A scanner stands on the lid of a driverless sprayer, and the lid is only 3 mm ABS. This part goes under the lid and keeps the scanner's screws from pulling through.

What it has to suit:
- The scanner is 107 mm across and weighs 0.84 kg. An 8 mm base plate lies between it and the lid.
- Three M4 × 20 screws come up from below on an 80 mm circle, evenly spaced. They need at least 4 mm of thread in the scanner.
- The scanner's cable comes down the middle in a 20 mm sleeve.
- The lid's 2 mm steel safety lanyard is looped under one screw head, and catches the lid if it is thrown open.
- The lid's flat underside leaves at least 70 mm round the centre.
- The air below is humid.

We make 100 robots a year, with one of these in each.

An M4 head bears on only about 23 mm² of plastic, and ABS creeps under a load like that. A plate behind the lid spreads the clamping over the whole footprint.

I cut a disc 120 mm across from 2 mm 5052 aluminium. It reaches 6.5 mm past the scanner all round, so a knock on the scanner presses on a wide ring and not on the screws' edge.

Thickness is limited by the screws: 2 mm of plate, 3 of lid and 8 of base leave 7 mm of the 20 for thread, and 5 mm where the lanyard's loop lies under the head. The loop then pulls on metal.

Three 4.5 mm holes sit on the 80 mm circle, with a 20 mm hole in the centre for the cable's sleeve. The disc is flat and the same on both faces, so it can't be fitted upside down. It stays bare, since 5052 resists the damp.

The model, in CadQuery:

```python
"""Lidar backing."""

import cadquery as cq

CLEAR = {3: 3.4, 4: 4.5, 5: 5.5, 6: 6.6, 8: 9, 10: 11}  # clearance holes; a hole at a screw's own size is tapped
SHEET = 2
LIDAR_D = 107
LIDAR_PCD = 80
LIDAR_BUSH_D = 20

t = SHEET

result = (
    cq.Workplane("XY")
    .circle((LIDAR_D + 13) / 2)
    .circle(LIDAR_BUSH_D / 2)
    .extrude(t)
    .cut(
        cq.Workplane("XY")
        .polarArray(LIDAR_PCD / 2, 30, 360, 3)
        .circle(CLEAR[4] / 2)
        .extrude(t)
    )
)
```
